One plate a year is needed to hold the toe servo of a small walking robot's right foot by its lugs and stand it on the sole. From the toe axis at the level of the lugs' outer face, the case is 20 mm high and reaches 10 back and 31 forward, its gear cover stands out past that level, and the lug holes for M3 lie 13.5 back and 34.5 forward, 5 above and below; the sole's upper face is 17 below, with M2 screws that come 4 mm up through it at 4 back and 27 forward, 3 mm outside the level. The heel's arm swings 8.5 mm outside the level, and the servo stalls at 2.0 N m, which is 50 N on the toe's tip.

The lugs react the whole torque: 2.0 / 0.048 = 42 N at each end of the case. M3 threads through 6 mm of acetal carry that, and screws from the servo's side need no nuts. The plate leaves 2.5 mm to the heel's arm.

The gear cover passes through a milled window of 41.4 × 20.4. Only 2.8 mm is left above it, but 6.8 below, where the plate stands on the sole.

That lower bar takes two M2 threads from underneath. A blind hole would need 5.6 mm and leave a skin of 1.2, so the tap drill runs right through into the window instead, and chips fall out. The thread itself is 4.8 deep for 4 mm of screw.

Outside, the plate is 58 × 30 mm, with a square lower front corner on the sole and a rear one rounded at 12 mm.

The part in FreeCAD (millimetres):

```python
"""Right toe outer. The left one is drawn first, with y down; mirrored from it, this one has y up."""

import FreeCAD as App
import Part
from FreeCAD import Vector

Y = Vector(0, 1, 0)
PLATE = 6
LEAD_IN = 0.3
SEAT_PLAY = 0.2  # all round a servo case
PITCH = {2: 0.4, 2.5: 0.45, 3: 0.5}
TAP_DRILL = {2: 1.6, 2.5: 2.05, 3: 2.5}
STANDARD = {"length": 41, "width": 20, "nose": 10, "hole_pitch": 48, "hole_across": 10, "screw": 3}
CASE_R = 1.5
SIDE_HALF, SIDE_END, SIDE_R = 13, 8.5, 6  # a block's plate: half its width, beyond the case, corners
TOE_UP = 17
TOE_SCREWS = (-4, 27)


def middle(servo):
    return servo["length"] / 2 - servo["nose"]


def tail(servo):
    return servo["length"] - servo["nose"]


def grid(x, dx, dy):
    return [(x + i * dx / 2, j * dy / 2) for i in (-1, 1) for j in (-1, 1)]


def lug_holes(servo):
    return grid(middle(servo), servo["hole_pitch"], servo["hole_across"])


def slab(corners, z0, z1, radii):
    """A plate with straight edges; radii gives each corner's radius."""
    points = [Vector(x, y, z0) for x, y in corners]
    plate = Part.Face(Part.makePolygon(points + points[:1])).extrude(Vector(0, 0, z1 - z0))
    for (x, y), r in zip(corners, radii):
        if r:
            centre = Vector(x, y, (z0 + z1) / 2)
            plate = plate.makeFillet(r, [e for e in plate.Edges if e.CenterOfMass.distanceToPoint(centre) < 1e-3])
    return plate


def bore(part, points, d, z0, z1):
    """Round holes from their mouth at z0 to z1."""
    for x, y in points:
        part = part.cut(Part.makeCylinder(d / 2, z1 - z0, Vector(x, y, z0)))
    return part


def recess(part, x, y, w, h, r, z0, z1, lead):
    """A window with round corners, from its mouth at z0 to z1."""
    window = Part.makeBox(w, h, z1 - z0, Vector(x - w / 2, y - h / 2, z0))
    upright = [e for e in window.Edges if abs(e.CenterOfMass.z - (z0 + z1) / 2) < 1e-3]
    part = part.cut(window.makeFillet(r, upright))
    mouth = [
        e for e in part.Edges
        if abs(e.CenterOfMass.z - z0) < 1e-3
        and abs(e.CenterOfMass.x - x) < w / 2 + 1e-3
        and abs(e.CenterOfMass.y - y) < h / 2 + 1e-3
    ]
    return part.makeChamfer(lead, mouth)


def tapped(part, points, way, d, grip, drilled):
    """Blind threads in the face that looks along way, for screws that go in by grip; drilled: a greater depth for the tap drill."""
    thread = grip + 2 * PITCH[d]
    for p in points:
        part = part.cut(Part.makeCylinder(d / 2, thread, p, way * -1))
        part = part.cut(Part.makeCylinder(TAP_DRILL[d] / 2, drilled, p, way * -1))
    return part


def case_seat(part, servo, z0, z1):
    return recess(part, middle(servo), 0, servo["length"] + 2 * SEAT_PLAY, servo["width"] + 2 * SEAT_PLAY, CASE_R + SEAT_PLAY, z0, z1, LEAD_IN)


def servo_window(part):
    """The gear cover passes through, and the lugs are screwed on from behind, into threads right through the plate."""
    part = case_seat(part, STANDARD, 0, PLATE)
    return bore(part, lug_holes(STANDARD), STANDARD["screw"], 0, PLATE)


def toe_side(z, drilled):
    """x is forward, y down."""
    back, front = -STANDARD["nose"] - SIDE_END, tail(STANDARD) + SIDE_END
    side = slab([(back, -SIDE_HALF), (front, -SIDE_HALF), (front, TOE_UP), (back, TOE_UP)], z, z + PLATE, [SIDE_R, SIDE_R, 0, 2 * SIDE_R])
    return tapped(side, [Vector(x, TOE_UP, z + PLATE / 2) for x in TOE_SCREWS], Y, 2, 4, drilled)


def make_left_toe_outer():
    part = toe_side(0, drilled=TOE_UP)  # the tap drill runs through into the window
    return servo_window(part)


part = make_left_toe_outer()

result = part.mirror(Vector(0, 0, 0), Y)
Part.show(result)
```
